The head of a hand-swung crane is an upright bearing tube with six gussets. This piece is its foot, by which it comes off the column. Heights are from its underside.

- Tube: 220 mm across, standing on top. Its spigot, 199.8 mm across, reaches 12 mm down. The tube's 182 mm bore must stay open from below.
- Gussets: 20 mm thick, from 120 to 220 mm off the axis, every 60°.
- Column: a flat top, 475 mm across, with a raised register 209.5 mm across that reaches up to 4.5 mm above the underside. It must centre the head within 0.5 mm.
- Shims from 330 to 465 mm across lie beneath.
- Bolts: twelve M20 on a 412 mm circle, 12.5° either side of each gusset.
- Load: 14.3 kN m from any direction, without yield at 1.5 times.
- The underside must be square to the tube.
- 150 a year, for dry indoor use.

I make this a 495 × 25 mm disc of S235, cut from thicker plate and machined. Welding tube and gussets on would pull a finished face out of true, so the spare metal is left below and faced off afterwards.

The centre does two jobs. A 200 mm bore locates the tube's spigot, and a recess in the underside, 210 mm across and 5 mm deep, drops over the column's register with 0.5 mm of play. The bolt holes can then be an easy 22 mm, since they don't centre anything.

The worst bolt is pulled with 4 × 14.3 / (12 × 0.412) = 11.6 kN. It stands 34.6 mm from its gusset's face. Over half the gusset's 100 mm the plate bends with 11,600 × 34.6 / (50 × 25² / 6) = 77 MPa, and at 1.5 times the load with 116, well below the yield of 225 that S235 has at this thickness. The edge covers the ring of shims by 15 mm.

The part in OpenSCAD (millimetres):

```openscad
// Head flange.

$fn = 360;

RIBS = 6;
REGISTER_BORE = 210;
REGISTER_H = 5;
FLANGE_D = 495;
FLANGE_T = 25;
BOLT_CIRCLE = 412;
BOLT_TURN = 12.5;  // a bolt at each side of each gusset
BOLT_HOLE = 22;
FLANGE_BORE = 200;
eps = 0.01;

module rib_places() {
    for (k = [0 : RIBS - 1])
        rotate([0, 0, k * 360 / RIBS])
            children();
}

module bolt_places() {
    rib_places()
        for (side = [-1, 1])
            rotate([0, 0, side * BOLT_TURN])
                translate([BOLT_CIRCLE / 2, 0, 0])
                    children();
}

module flange() {
    difference() {
        cylinder(d = FLANGE_D, h = FLANGE_T);
        translate([0, 0, -eps])
            cylinder(d = FLANGE_BORE, h = FLANGE_T + 2 * eps);
        translate([0, 0, -eps])
            cylinder(d = REGISTER_BORE, h = REGISTER_H + eps);
        bolt_places()
            translate([0, 0, -eps])
                cylinder(d = BOLT_HOLE, h = FLANGE_T + 2 * eps, $fn = 96);
    }
}

flange();
```
